Design the lid that closes a small servo from below and clamps its board and lead. Heights count from the lid's lowest face, x from mid-length toward the lead.

The case above meets it at 3.6 mm, where it is 40.26 × 19.56 outside, with a mouth of 38.1 × 17.4 and round screw posts of 2.1 radius in the corners. Screws of 2.0 mm with heads 3.5 × 1.5 stand at ±17.8, ±7.5. Outside, all must pass a 42 × 20.5 opening.

The board's underside is at 3.3. It is 0.8 thick and 14.6 wide and ends at x 14.4; ribs press on its top at x 13.3. Toward its other end, which narrows to 8 between the posts, it is soldered to the motor. At x −10.25 a 16 mm motor, 15.4 across its last 1.5 mm, ends at 4.1, with a 5 mm boss down to 2.7.

A rubber grommet leaves at the +x end, centred at 2.7: neck 5.6 × 2.7, to be squeezed to 2.4 high between the lid and a notch in the case above that reaches up to 3.9; inner flange 8.4 × 3.8 × 2. Dry dust outside. Quantity: 50,000 a year.

The lid has to locate, clamp and keep out dust, all with four screws. I mould it in glass-filled nylon, opening straight up and down.

The floor is 1 mm thick over most of its length. A lip 1 mm high and 0.8 thick enters the case with 0.05 mm of clearance per side, which centres the lid and breaks the dust's path. The lip is thinned by up to 0.15 mm where the motor comes down.

Both ends are stepped up by 0.7 mm so that the screw heads are partly sunk; they still stand 0.8 mm proud. Under the grommet's flange the floor runs on at full depth, because the step would leave almost nothing below its pocket.

Two ledges at x 13.3 carry the board opposite the ribs above. Each has a small pointed bead that reaches 0.2 mm too high and crushes, so that the board doesn't rattle. The board's thickness varies by 0.08 mm and the moulded heights of ledge and rib by about 0.05 each: beads only 0.04 too high could leave the board 0.14 mm loose, while 0.2 leaves 0.02 to 0.38 mm to crush. The ledges stop at 2.7, which makes the beads 0.8 high, so that at least 0.42 mm is left for the crushed plastic to spread in. Half-round beads on ledges at 3.1 would have to be squashed almost flat, and could hold the lid open. An end notch squeezes the grommet's neck.

The model, in CadQuery:

```python
"""Bottom cover."""

from math import radians, tan
import cadquery as cq

LENGTH = 40.7
WIDTH = 20.0
CORNER_R, EDGE_R = 0.8, 0.3
DRAFT = 0.5
STEP_Z, STEP_X, STEP_RUN = 0.7, 15.5, 0.4  # the cover's ends are stepped back for the screw heads
COVER_DRAFT = 4
LOW_SEAM_Z = 3.6
LUG_Z = 28.6
OUTPUT_X = LENGTH / 2 - 10
MOTOR_PINION, FIRST_WHEEL = (0.3, 12), (0.3, 52)  # module, teeth
THIRD_PINION, OUTPUT_WHEEL = (0.5, 11), (0.5, 33)


def centres(pinion, wheel):
    return pinion[0] * (pinion[1] + wheel[1]) / 2


CENTRE_X = OUTPUT_X - centres(THIRD_PINION, OUTPUT_WHEEL)
MOTOR_X = CENTRE_X - centres(MOTOR_PINION, FIRST_WHEEL)
CRUSH_R = 0.4
MOTOR_D = 16.0
BOARD_Z = 3.3
BOARD_X1 = 14.4
FLOOR_T = 1.0
FIT = 0.05
ROOT_R = 0.3
LIP_H, LIP_T = 1.0, 0.8
ROOM_L, ROOM_W, ROOM_R = 38.1, 17.4, 0.5  # the case above, at its mouth
SCREW_X = 17.8
SCREW_Y = 7.5
SCREW_HOLE_D = 2.2
POST_R = 2.1
CLAMP_X, CLAMP_Y, CLAMP_T, CLAMP_CRUSH, BEAD_H = 13.3, 6.3, 0.9, 0.2, 0.8  # two ribs and two ledges clamp the board's free end
WIRE_D = 1.2
LEAD_Z = BOARD_Z - WIRE_D / 2
NECK_W = 5.6
FLANGE_W = 8.4
FLANGE_H = 3.8
NOTCH_H = 2.4
SLOPE = tan(radians(DRAFT))
ON_BASE = (True, True, False)
CORNERS = [(sx * SCREW_X, sy * SCREW_Y) for sx in (-1, 1) for sy in (-1, 1)]


def level(z):
    return cq.Workplane("XY", origin=(0, 0, z))


def rounded(length, width, radius, x=0):
    return cq.Sketch().push([(x, 0)]).rect(length, width).reset().vertices().fillet(radius)


def case_outline(z):
    """The outer wall at height z; it tapers down from LUG_Z, where the case above has its mounting lugs and its full length and width."""
    inset = (LUG_Z - z) * SLOPE
    return rounded(LENGTH - 2 * inset, WIDTH - 2 * inset, max(CORNER_R - inset, EDGE_R))


def room_outline(length, width, post_r, corner_r=ROOM_R):
    """A room with a screw post in each corner."""
    x1, y1 = length / 2, width / 2
    x0, y0 = SCREW_X - post_r, SCREW_Y - post_r
    points = [
        (x1, -y0), (x1, y0), (x0, y0), (x0, y1), (-x0, y1), (-x0, y0),
        (-x1, y0), (-x1, -y0), (-x0, -y0), (-x0, -y1), (x0, -y1), (x0, -y0),
    ]
    return (
        cq.Sketch()
        .polygon(points + points[:1])
        .vertices("not (<X or >X or <Y or >Y)")
        .fillet(post_r)
        .reset()
        .vertices("<X or >X or <Y or >Y")
        .fillet(corner_r)
        .reset()
    )


def drafted(outline, wide_z, narrow_z, angle=DRAFT, end_r=0):
    """A prism that narrows from one height down to another; end_r rounds its narrow end."""
    prism = level(wide_z).placeSketch(outline).extrude(narrow_z - wide_z, taper=angle)
    if end_r:
        prism = prism.faces("<Z").edges().fillet(end_r)
    return prism


def grommet_notch():
    return cq.Workplane(origin=(LENGTH / 2, 0, LEAD_Z)).box(6, NECK_W, NOTCH_H)


def cover_skin(bottom_z):
    return drafted(case_outline(LOW_SEAM_Z), LOW_SEAM_Z, bottom_z, COVER_DRAFT, EDGE_R)


def make_bottom_cover():
    lip_l, lip_w = ROOM_L - 2 * FIT, ROOM_W - 2 * FIT
    lip_z = LOW_SEAM_Z + LIP_H

    room = drafted(
        room_outline(lip_l - 2 * LIP_T, lip_w - 2 * LIP_T, POST_R + FIT + LIP_T, ROOT_R),
        lip_z,
        FLOOR_T,
        end_r=ROOT_R - FIT,
    )
    # the floor follows the steps
    room = room.cut(
        level(0)
        .pushPoints([(-STEP_X - 4, 0), (STEP_X + 4, 0)])
        .box(8 + 1.6, WIDTH, LEAD_Z - NOTCH_H / 2, centered=ON_BASE)
    )
    # two ledges, each with a bead that crushes under the board
    ledge_z = BOARD_Z + CLAMP_CRUSH - BEAD_H
    room = room.cut(
        level(0)
        .pushPoints([(CLAMP_X, side * (CLAMP_Y + 1)) for side in (-1, 1)])
        .box(CLAMP_T, 2, ledge_z, centered=ON_BASE)
    )
    # the beads, pointed to crush easily
    bead = cq.Solid.makeCone(CRUSH_R, 0.1, BEAD_H)
    room = room.cut(
        level(ledge_z)
        .pushPoints([(CLAMP_X, side * (CLAMP_Y + 0.5)) for side in (-1, 1)])
        .eachpoint(lambda loc: bead.moved(loc), True)
    )

    steps = (
        cq.Workplane("XZ")
        .polyline([
            (STEP_X - STEP_RUN, 0),
            (LENGTH, 0),
            (LENGTH, 2 * STEP_Z),
            (STEP_X + STEP_RUN, 2 * STEP_Z),
        ])
        .close()
        .extrude(WIDTH, both=True)
        .mirror("YZ", union=True)
    )
    pad = rounded(LENGTH, FLANGE_W + 2 * FLOOR_T, ROOM_R, LENGTH / 2)  # the floor runs on under the grommet's flange
    steps = steps.cut(drafted(pad, 2 * STEP_Z, 0, COVER_DRAFT))

    lip = level(LOW_SEAM_Z).placeSketch(room_outline(lip_l, lip_w, POST_R + FIT)).extrude(LIP_H)
    cover = (
        cover_skin(0)
        .cut(steps)
        .union(cover_skin(STEP_Z))
        .union(lip)
        .faces(">Z")
        .edges()
        .chamfer(0.2)
        .cut(room)
    )
    # clears the motor's end cap
    cover = cover.cut(level(LOW_SEAM_Z).center(MOTOR_X, 0).circle(MOTOR_D / 2).extrude(LIP_H))
    cover = cover.cut(
        level(STEP_Z).pushPoints(CORNERS).circle(SCREW_HOLE_D / 2).extrude(LOW_SEAM_Z - STEP_Z)
    )
    cover = cover.cut(grommet_notch())
    pocket_l = ROOM_L / 2 - BOARD_X1
    pocket = rounded(pocket_l, FLANGE_W + 4 * FIT, EDGE_R, BOARD_X1 + pocket_l / 2)  # for the grommet's flange
    return cover.cut(drafted(pocket, lip_z, LEAD_Z - FLANGE_H / 2))


result = make_bottom_cover()
```
